Design the upright limb of a two-legged transformer core. It carries the alternating flux through one coil and passes it to a yoke at each end.

- The coils work at 3 V a turn, 60 Hz. Keep flux density under 1.2 T, with low loss and little hum.
- The coil's tube is 90 x 137 mm inside. Wedges take 5 mm at front and rear, and the limb needs 1 mm at each side.
- The yokes are 88 mm high and 127 mm deep, 256 mm apart, built from the same stock. Their ends can be cut to suit this part.
- The top yoke goes on last, after the coil is lowered over the limb.
- Clamps grip the yokes from front and rear. The finished core is varnished.
- Two per transformer, 2,000 a year.

The tube and its wedges leave 88 x 127 mm for steel. With 96% of that solid, flux density is 3 / (4.44 x 60 x 0.0112 x 0.96) = 1.05 T, inside the limit.

Solid steel would heat up with eddy currents, so the limb is a stack of thin grain-oriented strips, all one width and sheared from coil. That steel carries flux best along its length, so both ends are mitred at 45 degrees and the flux turns into the yoke at the joint. The window edge is 256 mm long and the outer edge 432 mm.

A straight-through mitre would put every sheet's gap in one plane. The strips are therefore shifted 5 mm up and down in turn, so that leg and yoke lap by 10 mm and flux can cross through neighbouring sheets. The laps also let the top yoke be laced in last. There are no holes to narrow the flux path.

The model, in build123d:

```python
"""Core leg."""

from build123d import *

BOTH = (-1, 1)
LEG = 88
STACK = 127
WINDOW_H = 256
CORE_LAP, PACKETS = 10, 16
inside = WINDOW_H

# A stack of mitred strips, its window edge on the z axis. They are staggered, so that leg and yoke lap sheet over sheet at each corner.
# The stagger changes every two sheets; drawn in thicker packets
with BuildPart() as limb:
    for k in range(PACKETS):
        with BuildSketch(Plane.XZ.offset(STACK * (k / PACKETS - 0.5))), Locations((0, BOTH[k % 2] * CORE_LAP / 2)):
            Polygon((0, -inside / 2), (LEG, -inside / 2 - LEG), (LEG, inside / 2 + LEG), (0, inside / 2), align=None)
        extrude(amount=STACK / PACKETS)

result = limb.part
```
